In the robot arm's two largest joints, one crossed roller bearing carries everything. Something must clamp its inner ring against a shoulder on the output flange.

The ring has a 70 mm bore, and its face reaches out to 84 mm; beyond that is the outer ring, which turns relative to it. The flange stands 4 mm above the ring's face and has an M70 x 1 thread there. A flexible gear cup is then screwed onto the flange's end, and its thin floor spreads out over your part, so nothing may reach that end face.

The joint sees a tilting moment of up to 300 N m. The bearing's rollers lie on an 84 mm circle. The part sits in gear grease, must not work loose, and comes off only for a rebuild. Each robot has two such joints; we build 150 robots a year.

Only 4 mm of height is free, too little for a standard slotted nut with its lock washer. So this is a thin ring nut, turned and threaded from alloy steel tube, and held by threadlocker.

It is 3.7 mm high, which keeps it 0.3 mm below the gear cup's seat. The outside is 80 mm: it covers most of the inner ring's face and stays 2 mm inside its edge, clear of the outer ring.

The moment acts as a couple of 300 / 0.084 = 3.6 kN. If half of the thread carries that, over π × 70 × 3.7 / 4 = 203 mm², it sees about 18 MPa.

There is no room for flats or slots, so four 2.2 mm holes on a 75 mm circle take a pin spanner. They leave 1.4 mm of metal on either side, enough for tightening with care but not for a hammer.

The model, in build123d:

```python
"""Shoulder bearing nut. Clamps the roller bearing's inner ring. It goes on with threadlocker and a pin spanner."""

from dataclasses import dataclass
from build123d import *

RELIEF = 0.4  # a link's spigot ends so far short of its port's floor, and seats on its shoulder alone


@dataclass(frozen=True)
class Port:
    """A socket for a keyed spigot, with radial screws under a rubber band."""
    d: float
    seat: float
    depth: float
    band: float
    screw: float
    screws: int
    screw_l: float
    screw_z: float  # from the face

    spigot_l = property(lambda p: p.depth - RELIEF)


@dataclass(frozen=True)
class Gear:
    """A cup strain wave set of the high-torque series, ordered with a hollow wave generator that has a seal's seat, and eight holes in the boss"""
    size: int
    ratio: int
    od: float
    width: float
    pcd: float
    screw: float
    screw_l: float
    pitch_d: float
    cup: float
    boss_d: float
    boss_t: float
    bore: float
    boss_pcd: float
    boss_screw: float
    boss_screws: int
    boss_screw_l: float
    rated: float
    peak: float
    grams: tuple


@dataclass(frozen=True)
class Motor:
    """A frameless 48 V motor"""
    od: float
    stack: float
    ends: float
    gap_d: float
    bore: float
    rim: float
    torque: float  # continuous, in the shut housing
    peak: float
    rpm: int
    grams: tuple


@dataclass(frozen=True)
class Bearing:
    """A bearing as two rings that meet at pitch_d"""
    name: str
    d: float
    od: float
    width: float
    pitch_d: float
    grams: tuple = ()


@dataclass(frozen=True)
class Clutch:
    """Nested disc springs of the ball bearing series, which press a brake star's friction washers, and the shim and DIN 471 circlip behind them"""
    od: float
    bore: float
    t: float
    cone: float  # a free spring's height, less its thickness
    newtons: float  # of one spring as fitted, where its curve is flat
    count: int
    floor: float  # of the pressure ring
    shim_d: float
    shim_t: float
    clip_t: float
    groove: float
    lug: float
    back: float

    fitted = property(lambda c: c.count * c.t + (1 - DISC_TRAVEL) * c.cone)


@dataclass(frozen=True)
class Joint:
    """One size of joint. z runs from the housing's mouth to its cap, and the side port looks along x."""
    name: str
    port: Port
    gear: Gear
    motor: Motor
    rollers: Bearing
    balls: Bearing
    clutch: Clutch
    peak: float  # the drive's current limit keeps it under the gear's
    barrel: float
    length: float
    port_z: float
    port_x: float
    blend: float
    cap_h: float
    cap_pcd: float
    bay: float
    lip: float  # the bearing carrier's flange
    ring_t: float
    ring_pcd: float
    ring_screws: int
    neck: float
    seal: float
    collar: float  # the output flange stands so far over the roller bearing, threaded for its nut
    nut_pitch: float
    rotor_seal: tuple  # outside and width
    hub: float  # round the front bearing, inside the well that takes the stator's front end windings
    tube: float
    tube_seal: float
    shield_t: float
    shield_pcd: float
    screw: float
    code_d: float  # the motor's encoder ring and the brake star
    shaft_top: float  # above the end shield
    stud: float
    way: float  # width of the cable way
    notch: float  # and its depth in the board's rim
    core_d: float  # of a motor lead

    stand = property(lambda j: j.lip + j.ring_t + JOINT_GAP)  # from the mouth to the next port's face
    nut_z = property(lambda j: j.rollers.width - j.lip)
    nut_t = property(lambda j: j.collar - NUT_DROP)
    boss_z = property(lambda j: j.nut_z + j.collar)
    spline_z = property(lambda j: j.boss_z + j.gear.cup)
    bulkhead_z = property(lambda j: j.spline_z + j.gear.width)
    seal_z = property(lambda j: j.bulkhead_z + SEAL_LIP)
    seal_stop = property(lambda j: j.rotor_seal[0] - 2)  # the bore through the bulkhead
    front_z = property(lambda j: j.seal_z + j.rotor_seal[1] + SEAL_GAP)
    room_z = property(lambda j: j.front_z + j.balls.width)
    ledge = property(lambda j: j.motor.od - 2 * j.motor.rim + 0.6)  # the bore under the stator's shoulder
    stack_z = property(lambda j: j.room_z + MOTOR_GAP + ROTOR_STOP)
    well_z = property(lambda j: j.stack_z - j.motor.ends - MOTOR_GAP)
    shield_z = property(lambda j: j.stack_z + j.motor.stack + j.motor.ends + MOTOR_GAP)
    shield_top = property(lambda j: j.shield_z + j.shield_t)
    rear_z = property(lambda j: j.shield_top - BEARING_LIP - j.balls.width)
    board_z = property(lambda j: j.shield_top + j.stud)
    board_d = property(lambda j: j.bay - 3)
    stud_r = property(lambda j: j.board_d / 2 - 4)
    nose = property(lambda j: j.balls.d - 1)  # both ends of the rotor shaft
    pack_z = property(lambda j: PRESSURE_Z + j.clutch.floor)  # these three above the end shield
    clip_z = property(lambda j: j.pack_z + j.clutch.fitted + j.clutch.shim_t)
    output_code_z = property(lambda j: j.shaft_top + 0.3)
    output_code_d = property(lambda j: j.code_d - 2 * READER_NOSE)
    star_root = property(lambda j: j.code_d - 2 * STAR_DEPTH)
    tube_end = property(lambda j: j.tube - 2 * TUBE_STEP)
    pilot_top = property(lambda j: j.boss_z + j.gear.boss_t - 1)  # of the output flange
    way_x = property(lambda j: j.motor.od / 2 + 2.5)
    rise_x = property(lambda j: (j.board_d / 2 - j.notch + j.bay / 2) / 2)  # the cables pass the board midway between its notch and the wall
    floor_z = property(lambda j: -j.stand - 3)  # of the hollow in the output flange
    lead_r = property(lambda j: (j.motor.od + j.motor.gap_d) / 4 + 1)


JOINT_GAP = 0.5
BEARING_LIP = 1.5
TUBE_STEP = 0.5
MOTOR_GAP, ROTOR_STOP = 1, 1  # the room beyond the end windings and in front of the rotor; the shaft's collar that the magnets stop on
NUT_DROP, SPANNER_HOLE, SPANNER_HOLES = 0.3, 2.2, 4  # the bearing nut stays under the flexspline's seat
SEAL_LIP = 0.8
SEAL_GAP = 0.2
CODE_Z, CODE_T, FRICTION_T = 0.5, 2, 0.8  # above the end shield
DISC_TRAVEL = 0.75
STAR_T = 2
STAR_DEPTH = 4
STAR_Z = CODE_Z + CODE_T + FRICTION_T
PRESSURE_Z = STAR_Z + STAR_T + FRICTION_T
READER_NOSE = 6.5
LARGE_PORT = Port(d=120, seat=106, depth=15, band=12, screw=4, screws=16, screw_l=12, screw_z=7)
SHOULDER = Joint(
    "Shoulder", LARGE_PORT,
    Gear(32, ratio=160, od=110, width=14, pcd=100, screw=5, screw_l=22, pitch_d=81.3, cup=23.8, boss_d=52, boss_t=7, bore=26,
         boss_pcd=40, boss_screw=8, boss_screws=8, boss_screw_l=20, rated=178, peak=484, grams=(440, 125, 325)),
    Motor(od=94, stack=28, ends=5.5, gap_d=70, bore=58, rim=2.2, torque=1.6, peak=4.8, rpm=3200, grams=(658, 223)),
    Bearing("crossed roller bearing 70 x 100 x 13, split outer ring, 27.7 kN", 70, 100, 13, 84.2, (200, 150)),
    Bearing("BEARING 6805", 25, 37, 7, 29),
    Clutch(od=39.6, bore=25.5, t=0.5, cone=0.7, newtons=90, count=3, floor=1, shim_d=32, shim_t=0.5, clip_t=1.2, groove=22.9, lug=4.4, back=3),
    peak=333, barrel=125, length=138, port_z=64, port_x=86, blend=9, cap_h=11, cap_pcd=117, bay=110, lip=3.5, ring_t=3.5, ring_pcd=117,
    ring_screws=24, neck=80, seal=92, collar=4, nut_pitch=1, rotor_seal=(32, 4), hub=53, tube=18, tube_seal=24, shield_t=5, shield_pcd=101, screw=3,
    code_d=49, shaft_top=13, stud=16, way=14, notch=5, core_d=2.2)
DOWN = (Align.CENTER, Align.CENTER, Align.MAX)
CUT = Mode.SUBTRACT


def bolt_circle(pcd, count, z=0, start=0):
    return [Rot(0, 0, start + k * 360 / count) * Pos(pcd / 2, 0, z) for k in range(count)]


def outline(plane, *corners):
    """A closed sketch; a third number rounds that corner, or chamfers it if negative."""
    with BuildSketch(plane) as sketch:
        Polygon(*[c[:2] for c in corners], align=None)
        for u, v, *size in corners:
            if size and size[0]:
                corner = sketch.vertices().sort_by_distance((u, v, 0))[0]
                fillet(corner, size[0]) if size[0] > 0 else chamfer(corner, -size[0])
    return sketch.sketch


def half_section(*corners):
    """The section of a turned piece from (diameter, z, chamfer) corners; a negative chamfer is a radius."""
    return outline(Plane.XZ, *[(d / 2, z, *[-c for c in edge]) for d, z, *edge in corners])


def holes(places, d, depth):
    with Locations(*places):
        Cylinder(d / 2, depth, align=DOWN, mode=CUT)


j = SHOULDER

with BuildPart() as nut:
    revolve(half_section((j.rollers.d, 0), (j.neck, 0), (j.neck, j.nut_t, 0.3), (j.rollers.d, j.nut_t)), Axis.Z)
    holes(bolt_circle((j.rollers.d + j.neck) / 2, SPANNER_HOLES, j.nut_t, 180 / SPANNER_HOLES), SPANNER_HOLE, j.nut_t)

result = nut.part
```
